- Closes the rear of the housing round a robot arm's shoulder joint, through which the joint's electronics are plugged in.
- Housing end: 120 outside, 104 bore, with three M3 threads on a 112 circle. Datum: this end face.
- Inside, a cable's turn stands 3.3 out past the end face, near the centre.
- The cap carries no load. It must keep out putty mist and rinsing water, and come off for service.
- It is in plain sight, and the arm moves close to people, so nothing should catch a sleeve.
- Needed: 200 a year.

The cable's turn rules out a flat disc: it would be pinched by 3.3 mm. The cap's centre is therefore hollow, with its inner face 4 mm outside the housing's end, and a 2 mm wall over it.

Round the edge is a 3 mm rim, 120 across like the housing. Inside it a spigot of 103.8 enters the 104 bore by 2 mm. It centres the cap and keeps the liquid gasket on the end face from being wiped into the electronics.

Three countersunk M3 screws lie flush in the rim. With no load to carry, three are enough to press the gasket. The rim's edge is chamfered and the raised centre has a 2 mm radius, so nothing catches.

All of this is round, so the cap is turned from 6061 aluminium in two settings and then drilled. For 200 a year a casting die would never pay back.

The model, in FreeCAD:

```python
"""Large joint cap. On the housing's end at z = 0."""

import math
import FreeCAD as App
import Part
from FreeCAD import Vector

CLEAR = {2.5: 2.9, 3: 3.4, 4: 4.5, 5: 5.5, 6: 6.6, 8: 9, 10: 11}
SUNK_HEAD = 2.24  # times the thread
Z = Vector(0, 0, 1)
RIM = 8
barrel = 120


def ring(circle, count, z, start=0):
    """Places on a bolt circle about Z."""
    turns = [math.radians(start + k * 360 / count) for k in range(count)]
    return [Vector(circle / 2 * math.cos(a), circle / 2 * math.sin(a), z) for a in turns]


def countersunk(body, places, m, depth):
    """Screw holes going up from their heads at the places."""
    sink = (SUNK_HEAD * m - CLEAR[m]) / 2
    for p in places:
        body = body.cut(Part.makeCylinder(CLEAR[m] / 2, depth, p, Z))
        body = body.cut(Part.makeCone(SUNK_HEAD * m / 2, CLEAR[m] / 2, sink, p, Z))
    return body


disc = barrel - 2 * RIM
r = 2  # round on the lower edge of the disc
edge = (disc - 1) / 2

# half section, corners as (diameter, z)
corners = [(disc - 1 - 2 * r, -6), (0, -6), (0, -4), (disc - 6, -4), (disc - 6, 2), (disc - 0.8, 2), (disc - 0.2, 1.7), (disc - 0.2, 0),
           (barrel, 0), (barrel, -2.5), (barrel - 1, -3), (disc - 1, -3), (disc - 1, -6 + r)]
points = [Vector(d / 2, 0, z) for d, z in corners]
middle = Vector(edge - r + r * math.cos(math.pi / 4), 0, -6 + r - r * math.sin(math.pi / 4))
outline = Part.makePolygon(points)
rounding = Part.Arc(points[-1], middle, points[0]).toShape()
half = Part.Face(Part.Wire(outline.Edges + [rounding]))

cap = half.revolve(Vector(0, 0, 0), Z, 360)
cap_screws = ring(barrel - RIM, 3, -3, 60)
cap = countersunk(cap, cap_screws, 3, 3)

result = cap
Part.show(result)
```
